- Closes the front of a wall-mounted isolator's steel box and carries its handle. Hosed workshops, IP65, -25 to +40 °C.
- Datum: middle of the front, on the four corner tabs where the cover rests; z outward.
- Box: 150 x 200 mm outline. Its sealing lip, 140 x 190 mm outside, faces out at z = -3.4; a ledge lies at z = -23.8. No jet may strike the seal directly.
- Foam gasket on the lip: 141 x 191 mm outside, 7 mm wide.
- M6 screws at 103 x 153 mm, with 18.5 mm sealing washers. The cover must shift 1.2 mm any way to centre on the switch.
- Locking plate outside: 20 mm boss through the middle; M3 blind nuts at x = ±20.5, seated 0.9 mm deep in 4.2 mm holes.
- M6 earth stud inside at (25, -58).
- Padlocked handle forced with 4.5 N m; screws undone, a 150 N pull is held only by the plate.
- At most 0.4 kg; 10,000 a year.

One blank of 1.2 mm DC01 steel is drawn into a shallow tray, so the corners need no weld. It is then pierced, and powder coated once the earth stud is welded on. About 0.036 m² of sheet weighs 0.34 kg; at 1.5 mm it would be 0.43 kg, over the limit.

The tray is 148 x 198 mm and 13 mm deep. Its skirt hangs outside the lip and ends 8.4 mm behind the sealing face, which shields the foam from a jet. The 12 mm left above the ledge lets water out.

Between skirt and lip are 2.8 mm, more than the cover can shift. The inner edge radius is only 1.3 mm, which leaves a flat of 143 x 193 mm for the gasket.

Screw holes of 8.5 mm give an M6 screw 1.25 mm all round. The boss has a 20.5 mm hole. The forced handle loads each M3 nut sideways with 4500 / 41 = 110 N, or 110 / (4.2 x 0.9) = 29 MPa on the hole's edge.

CAD program (CadQuery, mm):

```python
"""Cover. Its origin is on the outer face, 1.2 mm in front of the brief's datum."""

import cadquery as cq

SHEET = 1.2
COVER_W, COVER_H, COVER_DEPTH, COVER_EDGE, COVER_CORNER = 148, 198, 13, 2.5, 3.5
SCREW_PITCH = (103, 153)
SCREW_HOLE = 8.5
BOSS_HOLE = 20.5
PLATE_SCREW_PITCH = 41
PLATE_NUT_HOLE = 4.2


def cover_form(inset, depth=COVER_DEPTH):
    """The cover's outside, or with an inset its inside; the face is on z = 0."""
    return (
        cq.Workplane("XY", origin=(0, 0, -depth))
        .rect(COVER_W - 2 * inset, COVER_H - 2 * inset)
        .extrude(depth - inset)
        .edges("|Z")
        .fillet(COVER_CORNER - inset)
        .faces(">Z")
        .edges()
        .fillet(COVER_EDGE - inset)
    )


result = (
    cover_form(0)
    .cut(cover_form(SHEET))
    .faces(">Z")
    .workplane(origin=(0, 0, 0))
    .rarray(*SCREW_PITCH, 2, 2)
    .hole(SCREW_HOLE)
    .pushPoints([(0, 0)])
    .hole(BOSS_HOLE)
    .pushPoints([(-PLATE_SCREW_PITCH / 2, 0), (PLATE_SCREW_PITCH / 2, 0)])
    .hole(PLATE_NUT_HOLE)
)
```
